A motor pod is clamped on to the end of a carbon tube, 45 mm outside and 40 mm inside. The clamp is slit and closed by two M4 screws. Carbon tube dislikes being squeezed, so we want it supported from within.

From the tube's end, the clamp covers the last 94 mm. Four set screws with dog points enter holes in the tube wall at 8 and 62 mm from the end; the points stop 20.05 mm from the axis. Two 8 mm power leads and a 3 mm signal lead run through the tube. The rotor stands 32 mm from the end and lifts up to 470 N. Every gram is out at the end of an arm. We need 800 a year, bonded in.

A plain ring of metal under the clamp is enough, so this is 6061 tube. Stock tube of 40 mm would leave no room for glue, so we start from 45 × 5 mm, turn it to 39.7 mm outside, bore it to 36.7 mm, cut it to length and deburr it by tumbling.

The outside is 39.7 mm, which leaves a 0.15 mm glue line in the 40 mm bore. It also keeps the surface 0.2 mm clear of the set screws' points, so the insert needs no holes. The wall is 1.5 mm: the bore stays 36.7 mm wide for the leads, and the piece weighs only about 63 g.

It is 130 mm long. That carries the support 36 mm past the clamp's inner edge, where the tube bends with 470 N × 62 mm = 29 N·m, so the clamp's edge doesn't press on an unsupported wall.

CAD program (build123d, mm):

```python
"""Tube insert."""

from build123d import *

INSERT_D, INSERT_WALL, INSERT_L = 39.7, 1.5, 130  # stiffens the tube under the pod's clamp


def turned(outside, inside=None, axis=Axis.X):
    """A body of revolution from two rows of (place, radius)."""
    inside = inside or [(outside[0][0], 0), (outside[-1][0], 0)]
    plane = Plane.XY if axis == Axis.X else Plane.ZX
    with BuildPart() as body:
        with BuildSketch(plane):
            with BuildLine():
                Polyline(*outside, *inside[::-1], close=True)
            make_face()
        revolve(axis=axis)
    return body.part


length = INSERT_L
d = INSERT_D
bore = INSERT_D - 2 * INSERT_WALL

result = turned([(0, d / 2), (length, d / 2)], [(0, bore / 2), (length, bore / 2)])
```
